This push rod lifts and lowers the head of an animated figure from a cam lever in the cabinet below. All distances run along its axis from the lower ball joint's centre. A spring of 6 mm outside diameter, in a 6.8 mm barrel, pushes the rod's foot upward against a guide whose lower face is at 58.5 mm and whose bore is 3.1 mm; the rod must slide down 15 mm there when the head is held. The upper ball joint is centred at about 508 mm, takes an M3 male thread and leaves 7 mm between its centre and the rod's end. On the way the rod passes through a neck tube of 8 mm bore, which turns around it. The spring pushes with 8 N at rest and 18 N at the end of that travel. Twenty a year, for dry indoor use.

The rod has to slide through the guide yet be stopped by it, so it needs a head at the foot and none at the top. Upsetting the head from the rod itself leaves no joint to work loose.

The shank is 3 mm mild steel: 0.1 mm free in the guide, 2.5 mm clear all round in the neck tube, and the right size for the M3 thread at the top. Taken as pinned over the full 508 mm, it buckles at π² × 210,000 × 3.98 / 508² = 32 N. Within its 15 mm of travel the spring pushes with 18 N at most, so the spring gives way first.

The head is 6 mm across and 1.5 mm thick. It covers the spring's end coil, overlaps the guide's bore by 1.45 mm all round, and has 0.4 mm of room in the barrel. With its upper face on the guide at 58.5 mm, the foot lies at 57 mm. The top ends 7 mm short of the upper ball, which makes the rod 444 mm long.

The part in build123d (millimetres):

```python
"""Nod rod, upright along z. Its foot is at z = 0, which is 57 mm above the lower ball joint's centre."""

import functools
import math
from build123d import *

CAM_Y = 48
CAM_Z = 85
BASE_R = 30
CAM_PITCH = 25
NOD_X = -101
OVAL_END_R = 26  # the arm cam is an oval of four arcs
CAMS = {"nod": (0, 3.2, 1, 70), "arm": (1, 5, 2, 28), "turn": (2, 5, 1, -90)}  # place, lift, lobes, a lobe's angle from upright
ROLLER_D = 12
ROLLER_AT = 50
ROD_AT = 100
LEVER_T = 3
SPINDLE_Y = CAM_Y + ROLLER_AT
SPINDLE_Z = 123.5
SPRINGS = {"head": (0.7, 6, 60, 48, 65), "arm": (0.7, 6, 55, 48, 67.5), "relief": (0.7, 6, 24, 48, 36), "clutch": (1.1, 9, 4, 15.5, 10.5)}
BALL_L = 10
SHANK_L = 13
ROD_D = 3
ROD_IN = 7
RELIEVED = ("nod", "turn")
BARREL_FOOT = 8
ROD_HEAD = (6, 1.5)
FACING, LEAN, STOOP, WAIST_Z = 25, 16, 7, 445  # she is turned to her left, and leans from the waist
FIGURE = Rot(0, 0, FACING)
UPPER = Pos(0, 0, WAIST_Z) * Rot(0, LEAN, 0) * Rot(STOOP, 0, 0)
TORSO = FIGURE * UPPER  # z along the spine, x across the shoulders
SHOULDER_Y = 9
SHOULDER_Z = 86
SHOULDER_LEVER = 25
SHOULDER_BALL_X = -21
NECK_LEVER = 20
LINK_Z = 78
CRANK_X, CRANK_ARM = 28, 22
NOD_Z = 170
CRANK_Z = LINK_Z - CRANK_ARM
ACROSS = Plane.YZ.location


def at(place, point):
    """A point of a frame, in the frame that holds it."""
    return (place * Pos(point)).position


def turned(profile):
    """The outline (radius, z), revolved about z."""
    with BuildPart() as part:
        with BuildSketch(Plane.XZ):
            Polygon(*profile, align=None)
        revolve(axis=Axis.Z)
    return part.part


def stepped(steps, hole=0.0, edge=0.3):
    """An outline for turned(): steps of (diameter, from z, to z) round a hole, chamfered at both ends."""
    line = [(d / 2, z) for d, *zs in steps for z in zs]
    (r0, z0), (r1, z1) = line[0], line[-1]
    line = [(r0 - edge, z0), (r0, z0 + edge), *line[1:-1], (r1, z1 - edge), (r1 - edge, z1)]
    return [(hole / 2, z0), *line, (hole / 2, z1)]


def polar(r, degrees):
    return r * math.cos(math.radians(degrees)), r * math.sin(math.radians(degrees))


def cam_outline(name):
    _, lift, lobes, angle = CAMS[name]
    with BuildSketch() as outline:
        if lobes == 1:
            with Locations(polar(lift / 2, 90 + angle)):
                Circle(BASE_R + lift / 2)
        else:
            end = BASE_R + lift - OVAL_END_R
            side_r = (end**2 + BASE_R**2 - OVAL_END_R**2) / (2 * (BASE_R - OVAL_END_R))
            meet = Vector(0, end) + Vector(side_r - BASE_R, end).normalized() * OVAL_END_R
            with BuildLine(mode=Mode.PRIVATE) as line:
                for s in (-1, 1):
                    ThreePointArc((meet.X, s * meet.Y), (0, s * (BASE_R + lift)), (-meet.X, s * meet.Y))
                    ThreePointArc((s * meet.X, meet.Y), (s * BASE_R, 0), (s * meet.X, -meet.Y))
            add(Face(line.wire()).rotate(Axis.Z, angle))
    return outline.sketch


TAB_HOLE_Z = LEVER_T + BALL_L / 2


def cam_x(name):
    return NOD_X + CAMS[name][0] * CAM_PITCH


def lever_tilt(name, reach):
    """How far a lever's tip is turned down when its roller lies on the cam, or at that distance from the camshaft."""
    low, high, cam = -8, 8, cam_outline(name).face()
    for _ in range(24):
        tilt = (low + high) / 2
        y, z = polar(ROLLER_AT, 180 + tilt)
        centre = Vector(SPINDLE_Y + y - CAM_Y, SPINDLE_Z + z - CAM_Z)
        gap = centre.length - reach if reach else cam.distance_to(centre)
        low, high = (tilt, high) if gap > ROLLER_D / 2 else (low, tilt)
    return low


@functools.cache
def lever_place(name):
    return Pos(cam_x(name) - BALL_L / 2 - LEVER_T, SPINDLE_Y, SPINDLE_Z) * ACROSS * Rot(0, 0, lever_tilt(name, 0))


@functools.cache
def rod_ends(name):
    """The centres of a rod's two balls."""
    if name == "link":
        return at(TORSO, (CRANK_X, -NECK_LEVER, LINK_Z)), at(TORSO, (0, -NECK_LEVER, LINK_Z))
    upper = {"nod": (0, 0, NOD_Z), "arm": (SHOULDER_BALL_X, SHOULDER_Y - SHOULDER_LEVER, SHOULDER_Z), "turn": (CRANK_X - CRANK_ARM, -NECK_LEVER, CRANK_Z)}[name]
    return at(lever_place(name), (-ROD_AT, 0, TAB_HOLE_Z)), at(TORSO, upper)


SPRING_SEAT = SHANK_L + BARREL_FOOT
ROD_FOOT = SPRING_SEAT + SPRINGS["relief"][4]


def rod_length(name):
    a, b = rod_ends(name)
    return round((b - a).length - ROD_IN - (ROD_FOOT if name in RELIEVED else ROD_IN))


name = "nod"

d, high = ROD_HEAD

result = turned(stepped([(d, 0, high), (ROD_D, high, rod_length(name))]))
```
